Design a painting robot's forearm, 300 a year. Datum is the elbow axis and the forearm's middle plane. The elbow reducer's 124 mm output face lies 26 mm to the far side, with eight M10 threads on 88 mm and two 10 mm dowels at 52 mm radius; it gives 900 N m peak. Cables enter along that axis from the far side, at 110 mm, through a 100 mm sleeve with its bearing and seal. The roll axis runs 210 mm above. On it, 707 mm forward, the wrist mates with a 124 mm pilot, six M8 on 152 mm and a 6 mm dowel. The wrist weighs 15 kg at 0.87 m, the tool 10 kg at 1.14 m. A 176 x 152 mm motor plate seats 60 mm forward; its greased gears end in a 47 mm bearing at 110 mm, and a 27.5 mm shaft runs on. The elbow's seal runs on a 170 mm steel wear sleeve, pressed on a 169 mm boss round the output face, and a 20 mm pin on the lower arm, at 88 mm radius on the far side, stops the swing at both ends. A motor cover closes the case from behind with eight M6, and the top bears a hose clamp, a paint valve and an M12 lifting eye. Inside is air at 0.05 bar, outside solvent spray.

The forearm is lug, gear case, beam and air chamber at once, so I cast it in one piece: A356 in sand, over a core. Bolted sections would add joints to seal.

The lug stands to one side, on the reducer. A 16 mm web takes the M10 screws, a shallow recess centres it, and radial slots 10.02 mm wide let the dowels carry torque without fighting that fit. The lug is hollow, so cables climb from the axis into the case.

The case is 220 mm wide and open behind, where the motor plate enters. A bulkhead ahead of the gears holds their bearing and a seal, which keeps grease out of the beam.

The beam is a box about 160 x 132 mm with 7 mm walls. Wrist and tool bend it by some 170 N m at 300 mm forward, about 1 MPa, and lower its nose by some 0.02 mm, so strength and stiffness are ample. It ends in a round nose, bored for the wrist's pilot. Seats are machined after casting, and the outside is painted.

The part in build123d (millimetres):

```python
"""Upper arm."""

import math
from collections import namedtuple
from functools import cache
from build123d import *

ELBOW_RISE = 210  # elbow axis to roll axis
PLAY = 0.02  # on the radius of turned slip fits
SLIP = 0.08  # on the diameter of pilots in milled seats
TIGHT = 0.008  # on the diameter of small bearings' seats; four times that round the cable sleeves' bearings
EASY = 0.012  # on the diameter of an outer ring that slides
WAVE_WASHER_H = 2.2
WEAR_WALL, SEAL_LEAD = 0.5, 3  # wear sleeves under the seals' lips, and the chamfer before them
JOINT_DOWEL = (10, 30)
HUB_DOWEL = (6, 16)
DRAFT_ANGLE = 1.2
DRAFT = math.tan(math.radians(DRAFT_ANGLE))
BLEND = 8
PITCH = {3: 0.5, 4: 0.7, 5: 0.8, 6: 1, 8: 1.25, 10: 1.5, 12: 1.75}
CLEARANCE = {3: 3.4, 4: 4.5, 5: 5.5, 6: 6.6, 8: 9, 10: 11, 12: 13.5}
HEAD = {3: 5.5, 4: 7, 5: 8.5, 6: 10, 8: 13, 10: 16, 12: 18}
U_STOP_R = 88
U_TRACK_W = 22
U_TRACK_DEPTH = 16
U_PAD_FACES = (12.5, 177.5)
U_PAD_ANGLE = 30
SLEEVE_D = 100
ARM_WALL = 8
ELBOW_FACED = 236
LUG_FACED = 208
LUG_RELIEF = 2  # the lug's rim, which no cutter reaches under the gear case, is cast this much farther back
U_SEAT_Y = -22
WEB, SPOT_FACE = 16, 2  # under the screws of a reducer's output
CASE_HALF, CASE_LOW, CASE_TOP, CASE_REAR, CASE_FRONT, CASE_EDGE = 110, 122, 314, -15, 246, 15
CASE_MID = (CASE_LOW + CASE_TOP) / 2
LUG_R, LUG_FACE = 112, 37
NOSE_R, NOSE_START, NOSE_END, NOSE_FLANGE, NOSE_PILOT, NOSE_PCD = 93, 612, 707, 12, 124, 152
VALVE_X, VALVE_PAD = 660, 307
CLAMP_X, CLAMP_Y, CLAMP_TURN = 110, -55, 66
LEDGE_X = 60
MOTOR_PLATE_W = 176
MOTOR_PLATE_H = 152
BULKHEAD_X, HUB_BEARING_X, CASE_SEAL_X, BULKHEAD_END, BULKHEAD_CORE = 107, 110, 127, 131, 32  # the front wall of the gears' grease bath
LIFT_X = 74
Cycloid = namedtuple("Cycloid", "od body flange pcd screw output count out_screw dowel_r")
U_REDUCER = Cycloid(190, 156, 22, 174, 8, 124, 8, 10, 52)
CYCLOID_OUT = 48
OUTPUT_PCD = 88


def level(z, way=1, x=0, y=0):
    """A plane square to Z that looks up or down."""
    return Plane((x, y, z), x_dir=(1, 0, 0), z_dir=(0, 0, way))


def across(y, way=-1, x=0, z=0):
    """A plane square to Y; looking toward -Y its own axes are X and Z."""
    return Plane((x, y, z), x_dir=(1, 0, 0), z_dir=(0, way, 0))


def along(x, way=1, z=ELBOW_RISE):
    """A plane square to the upper arm, with its own X up."""
    return Plane((x, 0, z), x_dir=(0, 0, 1), z_dir=(way, 0, 0))


def polar(r, angle):
    return r * math.cos(math.radians(angle)), r * math.sin(math.radians(angle))


def radial(r, angle, z, frame=Plane.XY):
    """A plane that looks outward from the axis of a frame."""
    return Plane(frame.location * Plane((*polar(r, angle), z), x_dir=(*polar(1, angle + 90), 0), z_dir=(*polar(1, angle), 0)).location)


def circle(pcd, count, start=0):
    return [polar(pcd / 2, start + 360 * k / count) for k in range(count)]


def corners(w, h):
    return [(-w / 2, -h / 2), (w / 2, -h / 2), (w / 2, h / 2), (-w / 2, h / 2)]


def oblong(u, v, w, h, r):
    """Outline of a rectangle with round corners: (u, v, radius) at each corner."""
    return [(u + a, v + b, r) for a, b in corners(w, h)]


def inset(points, by):
    """A counter-clockwise outline moved inward."""
    out = []
    for a, b, c in zip(points[-1:] + points, points, points[1:] + points):
        m, n = (Vector(p[1] - q[1], q[0] - p[0]).normalized() for p, q in ((a, b), (b, c)))
        shift = (m + n) * (by / (1 + m.dot(n)))
        out.append((b[0] + shift.X, b[1] + shift.Y, *(r and max(r - by, 3) for r in b[2:])))
    return out


def chamfered(points):
    """A profile in which each (r, z, c) is broken by a chamfer c."""
    out = []
    for a, b, c in zip(points[-1:] + points, points, points[1:] + points):
        ways = [(Vector(p[:2]) - Vector(b[:2])).normalized() * b[2] for p in (a, c)] if len(b) > 2 else [Vector()]
        out += [(b[0] + w.X, b[1] + w.Y) for w in ways]
    return out


def band(inner, outer, low, high):
    """Profile of a plain ring, from its diameters."""
    return [(inner / 2, low), (outer / 2, low), (outer / 2, high), (inner / 2, high)]


def seal_boss(d, root, end, lead):
    """Profile of a boss whose wear sleeve brings it to d."""
    return [(0, root), (d / 2 - WEAR_WALL, root), (d / 2 - WEAR_WALL, end, lead), (0, end)]


CENTRE = [(0, 0)]


def sketch(points, plane=Plane.XY):
    with BuildSketch() as outline:
        Polygon(*[p[:2] for p in points], align=None)
        for r in {p[2] for p in points if len(p) > 2 and p[2]}:
            fillet([v for v in outline.vertices() if any(p[2:] == (r,) and math.dist(p[:2], (v.X, v.Y)) < 1e-4 for p in points)], r)
    return plane * outline.sketch.face()


def spin(profile, plane=Plane.XY, mode=Mode.ADD, rounded=False):
    """Revolves (r, z) points about the plane's normal; a third number is a chamfer, or if rounded a radius."""
    section = sketch(profile if rounded else chamfered(profile), Plane(plane.origin, x_dir=plane.x_dir, z_dir=-plane.y_dir))
    revolve(section, Axis(plane.origin, plane.z_dir), mode=mode)


def prism(points, height, plane=Plane.XY, mode=Mode.ADD):
    extrude(sketch(points, plane), height, dir=plane.z_dir, mode=mode)


def taper(points, levels, plane=Plane.XY, mode=Mode.ADD):
    """Lofts an outline through (height, inset) levels: draft and edge bevels."""
    loft([sketch(inset(points, by), plane.offset(z)) for z, by in levels], ruled=True, mode=mode)


Seat = namedtuple("Seat", "plane d depth island lead", defaults=(0, 0.8))  # a round milled recess below a plane


def recess(seats):
    cuts = []
    for plane, d, depth, island, lead in seats:
        mouth = [(d / 2, -lead), (d / 2 + lead, 0)] if lead else [(d / 2, 0)]
        with BuildPart() as cut:
            spin([(island / 2, -depth), (d / 2, -depth), *mouth, (island / 2, 0)], plane)
        cuts.append(cut.part)
    add(cuts, mode=Mode.SUBTRACT)


Drilling = namedtuple("Drilling", "at out d depth tap thread kind")  # kind: point, flat or ream


def drilled(plane, points, d, depth, kind="point", tap=0, thread=0):
    return [Drilling(plane.from_local_coords(p[:2]), plane.z_dir, d, depth, tap, thread, kind) for p in points]


def tapped(plane, points, m, thread):
    return drilled(plane, points, round(m - PITCH[m] + 0.01, 1), thread + 3 * PITCH[m], tap=m, thread=thread)


def passing(plane, points, m, depth, sunk=0):
    """Clearance holes, counterbored if sunk."""
    return drilled(plane, points * bool(sunk), HEAD[m] + (0.5 if m < 5 else 1), sunk, "flat") + drilled(plane, points, CLEARANCE[m], depth + 0.5)


def zero_mark(plane, proud=0):
    """One of two gauge holes that stand in line across a seam when its axis is at zero."""
    return drilled(plane.offset(proud), CENTRE, 4, 6 + proud, "ream")


def earth_seat(plane):
    """A bare spot face and the thread for an earth stud."""
    return drilled(plane, CENTRE, 14, 1, "flat") + tapped(plane, CENTRE, 6, 11)


def clocking_slot(plane, dowel, turn=0):
    """Takes a dowel closely across its length only."""
    with BuildSketch(plane) as slot:
        SlotOverall(dowel + 2, dowel + PLAY, rotation=turn)
    return slot.sketch.face()


@cache
def drill_body(d, depth, tap, thread, kind):
    point = 0 if kind == "flat" else d / 2 / math.tan(math.radians(70))
    mouth = [(d / 2, -thread), (tap / 2, -thread), (tap / 2, 0)] if tap else [(d / 2, 0)]
    with BuildPart() as body:
        spin([(0, -depth - point), (d / 2, -depth), *mouth, (0, 0)])
    return body.part


def drill(holes):
    for flat in (True, False):
        if bodies := [Plane(h.at, z_dir=h.out) * drill_body(*h[2:]) for h in holes if (h.kind == "flat") == flat]:
            add(bodies, mode=Mode.SUBTRACT)


LEDGE_EARTH, NOSE_EARTH_TILT = (45, -80), 35
NOSE_EARTH = radial(NOSE_R, -NOSE_EARTH_TILT, VALVE_X, along(0))
REAR_FLUTES = [(u, side * 100, side * 90) for side in (1, -1) for u in (-36, 36)] + [(side * 87, v, 90 - side * 90) for side in (1, -1) for v in (-54, 54)]
LEDGE_SCREWS, LEDGE_DOWELS = corners(136, 160), [(20, 81), (20, -81)]
NOSE_POCKETS = [polar(82, a) for a in (60, 120, 240, 300)]
NOSE_SCREWS, NOSE_DOWEL = circle(NOSE_PCD, 6, 30), (NOSE_PCD / 2, 0)  # driven from the front, before the wrist's roll seal goes in
VALVE_SCREWS = [(-28, 0), (28, 0)]
CLAMP_PCD = 76
CLAMP_SCREWS = circle(CLAMP_PCD, 2, 90 + CLAMP_TURN)


def output_screws(unit):
    return circle(getattr(unit, "out_pcd", OUTPUT_PCD), unit.count, 180 / unit.count)


def output_dowels(unit):
    return circle(2 * unit.dowel_r, 2)


def output_slots(unit, seat):
    """An arm takes the two dowels of its reducer's output in radial slots: they clock it and share the torque, and the pilot centres it"""
    with BuildSketch(seat) as slots:
        with Locations(*output_dowels(unit)):
            SlotOverall(JOINT_DOWEL[0] + 2, JOINT_DOWEL[0] + PLAY)
    return slots.sketch.faces()


def sleeve_seats(face):
    """Seal and bearing of a cable sleeve, and the way to the screws behind them."""
    return [Seat(face, SLEEVE_D + 20, 11), Seat(face.offset(-11), SLEEVE_D + 16 - 4 * TIGHT, 8, lead=0.5), Seat(face.offset(-19), SLEEVE_D + 11, 6, lead=0)]


U_OUTPUT_Y = U_SEAT_Y + CYCLOID_OUT
OUTPUT_SLOT_DEPTH = 20
CASE_SIDE = [(-60, CASE_LOW, 0), (140, CASE_LOW, 22), (CASE_FRONT, 202, 22), (CASE_FRONT, CASE_TOP, 22), (-60, CASE_TOP, 0)]
BEAM_ROWS = [(30, 127, 282), (120, 109, 280), (NOSE_START + 20, 132, 272)]
NECK = [(-8, 40), (66, 40), (84, 80), (134, 140), (-8, 140)]
CHIN = [(500, 128, 0), (NOSE_END - 32, 109, 12), (NOSE_END - 32, 157, 0), (500, 157, 0)]  # the far side of the beam runs on under the nose, and bears a square pad
LEDGE_OPENING = oblong(0, CASE_MID + 2, 138, 126, 26)


def upper_beam(wall, rows):
    """The forearm's box section through (x, low, top) rows; top and bottom are drafted from the middle."""
    rings = [(x, [(-66, low + 1.5, 24), (0, low, 0), (66, low + 1.5, 24), (66, top - 1.5, 32), (0, top, 0), (-66, top - 1.5, 32)]) for x, low, top in rows]
    loft([sketch(inset(ring, wall), Plane.YZ.offset(x)) for x, ring in rings], ruled=True)


@cache
def upper_arm_outside():
    side = CASE_HALF - CASE_EDGE
    with BuildPart() as arm:
        taper(CASE_SIDE, [(-CASE_HALF, CASE_EDGE), (-side, 0), (0, -side * DRAFT), (side, 0), (CASE_HALF, CASE_EDGE)], across(0))
        split(bisect_by=Plane.YZ.offset(CASE_REAR))
        upper_beam(0, BEAM_ROWS[1:])
        fillet(arm.edges(Select.NEW), BLEND)
        upper_beam(0, BEAM_ROWS[:2])
        spin([(0, NOSE_START - 70), (58, NOSE_START - 70), (NOSE_R, NOSE_START - 12, 6), (NOSE_R, NOSE_END), (0, NOSE_END)], along(0), rounded=True)
        spin([(0, LUG_FACE), (LUG_R, LUG_FACE), (LUG_R - 1.6, CASE_HALF, 2), (0, CASE_HALF)], across(0, 1))
        taper(NECK, [(-LUG_FACE, 0), (-CASE_HALF, 1.6)], across(0))
        taper(oblong(VALVE_X, 0, 80, 36, 8), [(VALVE_PAD - 12, -3), (VALVE_PAD, 0)])
        fillet(arm.edges(Select.NEW), 3)
        spin(band(LUG_FACED - 2, ELBOW_FACED, LUG_FACE, LUG_FACE + LUG_RELIEF), across(0, 1), Mode.SUBTRACT)
        taper(CHIN, [(-64, 5), (-60, 1.3), (0, 0), (24, 9)], across(0))
        taper(oblong(NOSE_END - 60, 134, 40, 34, 6), [(-67, 1.5), (-60, 0)], across(0))
        for u, v in NOSE_POCKETS:
            way = -math.copysign(1, v)
            taper(oblong(-25, 0, 50, 22, 4), [(0, 0), (32, -0.7)], across(way * 62, way, NOSE_END - NOSE_FLANGE, ELBOW_RISE + u), Mode.SUBTRACT)
    return arm.part


@cache
def upper_arm_room():
    inner = lambda low: oblong(0, (low + CASE_TOP - ARM_WALL) / 2, 2 * (CASE_HALF - ARM_WALL), CASE_TOP - ARM_WALL - low, 22)
    with BuildPart() as room:
        prism(oblong(0, CASE_MID, MOTOR_PLATE_W + 4, MOTOR_PLATE_H + 4, 12), LEDGE_X - CASE_REAR + 4, Plane.YZ.offset(CASE_REAR - 4))
        prism(inner(CASE_LOW + ARM_WALL), LEDGE_X - 10, Plane.YZ.offset(5))
        prism(LEDGE_OPENING, 20, Plane.YZ.offset(LEDGE_X - 1))
        loft([sketch(inner(low), Plane.YZ.offset(x)) for x, low in ((LEDGE_X + 16, 130), (134, 130), (CASE_FRONT - 14, 204))], ruled=True)
        upper_beam(ARM_WALL - 1, BEAM_ROWS[1:])
        prism(oblong(0, CASE_MID, 2 * CASE_HALF, CASE_TOP - CASE_LOW, 0), ARM_WALL, Plane.YZ.offset(BULKHEAD_X), Mode.SUBTRACT)
        spin([(0, BULKHEAD_X), (35, BULKHEAD_X), (29, BULKHEAD_END), (0, BULKHEAD_END)], along(0), Mode.SUBTRACT)
        spin(band(0, BULKHEAD_CORE, BULKHEAD_X - 1, BULKHEAD_END + 1), along(0))
        spin([(0, CASE_TOP - 33), (12, CASE_TOP - 33), (13.5, CASE_TOP), (0, CASE_TOP)], level(0, 1, LIFT_X), Mode.SUBTRACT)
        spin(band(0, NOSE_PILOT - 12, NOSE_START + 10, NOSE_END + 4), along(0))
        spin([(0, U_OUTPUT_Y + WEB + SPOT_FACE), (62, U_OUTPUT_Y + WEB + SPOT_FACE), (72, LUG_FACE + 11), (LUG_R - 10, LUG_FACE + 11, 5), (LUG_R - 10, CASE_HALF - 24, 5),
              (52, CASE_HALF - 24), (52, CASE_HALF + 4), (0, CASE_HALF + 4)], across(0, 1))
        prism(oblong(30, 67, 50, 36, 8), 80, level(70))
        for u, v in CLAMP_SCREWS:
            spin([(0, CASE_TOP - 20), (8, CASE_TOP - 20), (11, CASE_TOP), (0, CASE_TOP)], level(0, 1, CLAMP_X + u, CLAMP_Y + v), Mode.SUBTRACT)
    return room.part


UPPER_ARM_SEATS = [*sleeve_seats(across(CASE_HALF, 1)), Seat(across(U_OUTPUT_Y - 3), U_REDUCER.output + SLIP, 3), Seat(along(NOSE_END), NOSE_PILOT, 7)]
WAVE_SEAT_X = HUB_BEARING_X + 7 + WAVE_WASHER_H
BULKHEAD_SEATS = [Seat(along(BULKHEAD_X, -1), 47 + EASY, WAVE_SEAT_X - BULKHEAD_X), Seat(along(WAVE_SEAT_X, -1), 42, CASE_SEAL_X - WAVE_SEAT_X, lead=0.5),
                  Seat(along(CASE_SEAL_X, -1), 38, BULKHEAD_END - CASE_SEAL_X + 1, lead=0)]  # the gears' bearing and seal
LUG_BOSS_D, STOP_TRACK = 170, (U_PAD_FACES[0] - U_PAD_ANGLE, U_PAD_FACES[1] + U_PAD_ANGLE)
CLAMP_FACE = Plane((CLAMP_X, CLAMP_Y, CASE_TOP + (CASE_HALF - CASE_EDGE + CLAMP_Y) * DRAFT), x_dir=(1, 0, 0), z_dir=(0, -DRAFT, 1))
CASE_RIDGE = CASE_TOP + (CASE_HALF - CASE_EDGE) * DRAFT
CASE_PLUGS = [across(CASE_HALF, 1, 92, z) for z in (262, 160)]  # grease in and out


def stop_track(start, end):
    with BuildSketch() as track:
        SlotArc(Edge.make_circle(U_STOP_R, start_angle=start, end_angle=end), U_TRACK_W)
    return track.sketch.face()


def lifting_thread():
    return drilled(level(CASE_RIDGE, 1, LIFT_X), CENTRE, 32, SPOT_FACE, "flat") + tapped(level(CASE_RIDGE, 1, LIFT_X), CENTRE, 12, 23)


def nose_dowel_slot():
    return clocking_slot(along(NOSE_END, z=ELBOW_RISE + NOSE_DOWEL[0]), HUB_DOWEL[0])


def upper_arm_holes():
    ledge, web = along(LEDGE_X, -1, CASE_MID), across(U_OUTPUT_Y + WEB + SPOT_FACE, 1)
    return (drilled(web, output_screws(U_REDUCER), 21, SPOT_FACE, "flat") + passing(web, output_screws(U_REDUCER), 10, WEB + SPOT_FACE) + tapped(along(CASE_REAR, -1, CASE_MID), REAR_FLUTES, 6, 12)
            + tapped(ledge, LEDGE_SCREWS, 5, 11.5) + drilled(ledge, LEDGE_DOWELS, 5, 11, "ream") + tapped(along(NOSE_END), NOSE_SCREWS, 8, 18)
            + tapped(level(VALVE_PAD, 1, VALVE_X), VALVE_SCREWS, 6, 12) + tapped(CLAMP_FACE, CLAMP_SCREWS, 6, 12) + [h for port in CASE_PLUGS for h in tapped(port, CENTRE, 10, 14)]
            + tapped(ledge, [LEDGE_EARTH], 6, 9.5) + earth_seat(NOSE_EARTH) + lifting_thread() + zero_mark(radial(LUG_R, 180, LUG_FACE + 7, across(0, 1))))


with BuildPart() as arm:
    add(upper_arm_outside())
    spin(seal_boss(LUG_BOSS_D, LUG_FACE, U_OUTPUT_Y - 3, SEAL_LEAD), across(0, 1))
    add(upper_arm_room(), mode=Mode.SUBTRACT)
    recess(UPPER_ARM_SEATS + BULKHEAD_SEATS)
    extrude(output_slots(U_REDUCER, across(U_OUTPUT_Y)), OUTPUT_SLOT_DEPTH, dir=(0, 1, 0), mode=Mode.SUBTRACT)
    extrude(across(CASE_HALF, 1) * stop_track(*STOP_TRACK), U_TRACK_DEPTH, dir=(0, -1, 0), mode=Mode.SUBTRACT)
    extrude(nose_dowel_slot(), HUB_DOWEL[1] / 2 + 1, dir=(-1, 0, 0), mode=Mode.SUBTRACT)
    drill(upper_arm_holes())

result = arm.part
```
